A drone's cargo cradle swings on two stub shafts, one at each side wall. This part holds the bearing at one wall. Datum: the wall's inner face, on the pivot's axis.

- Wall: 1.5 mm sheet with a 21.3 mm hole and three clinched M3 nuts on a 32 mm circle.
- Bearing: 8 × 16 × 5 mm. Its inboard face must stand 12 mm inside the wall, close to the cradle.
- The cradle is lowered between the walls first. Bearing and holder then come in together from outside.
- A 12 mm washer and an M4 screw are afterwards fitted to the shaft's end, also from outside.
- Load: 230 N radial, from half the loaded cradle at 3 g and the pull of the levelling drive.
- Swing: ±25°, continual small movements.
- 120 a year.

Everything has to enter from outside, so the flange lies on the wall's outer face and a sleeve reaches in through the hole. The sleeve is 21 mm across and 13.5 mm long, which puts the bearing's face 12 mm inside the wall.

The bearing sits at the sleeve's inner end, in a seat of 15.99 mm for a light press fit. Behind it the bore is 14 mm. This leaves a 1 mm shoulder for the outer ring, and still lets the 12 mm washer and its screw through.

The part is round, so it is turned from 6061-T6. Seat and sleeve are cut in one chucking, which keeps the bearing true to the wall's hole. The wall round the bearing is 2.5 mm thick, ample for 230 N. The flange, 40 mm across and 3 mm thick, gets three 3.4 mm holes drilled in a jig.

The part in build123d (millimetres):

```python
"""Bearing housing. z = 0 is the wall's outer face, 1.5 outside the datum; z points inboard, toward the cradle."""

import math
from build123d import *

M3_CLEAR = 3.4
LEAD_IN = 0.5
PLATE_T = 1.5
SIDE_Y = 200
BEARING_Y = 188
BEARING_OD, BEARING_W = 16, 5  # 688
HOUSING_D, HOUSING_FLANGE_D, HOUSING_FLANGE_T, HOUSING_PCD = 21, 40, 3, 32
TRIAD = (30, 150, 270)


def polar(r, angle):
    return r * math.cos(math.radians(angle)), r * math.sin(math.radians(angle))


def half_section(profile):
    """A turned piece's half section from (radius, z) corners."""
    with BuildSketch(Plane.XZ) as section:
        Polygon(*profile, align=None)
    return section.sketch


HOUSING_L = SIDE_Y + PLATE_T - BEARING_Y
HOUSING_OUTSIDE = [(HOUSING_FLANGE_D / 2, -HOUSING_FLANGE_T), (HOUSING_FLANGE_D / 2, 0), (HOUSING_D / 2, 0),
                   (HOUSING_D / 2, HOUSING_L - LEAD_IN), (HOUSING_D / 2 - LEAD_IN, HOUSING_L)]
SEAT_R = BEARING_OD / 2 - 0.005  # N7
HOUSING_INSIDE = [(SEAT_R + LEAD_IN, HOUSING_L), (SEAT_R, HOUSING_L - LEAD_IN), (SEAT_R, HOUSING_L - BEARING_W),
                  (7, HOUSING_L - BEARING_W), (7, -HOUSING_FLANGE_T)]

with BuildPart() as housing:
    revolve(half_section(HOUSING_OUTSIDE + HOUSING_INSIDE))
    with Locations(*[polar(HOUSING_PCD / 2, a) for a in TRIAD]):
        Hole(M3_CLEAR / 2)

result = housing.part
```
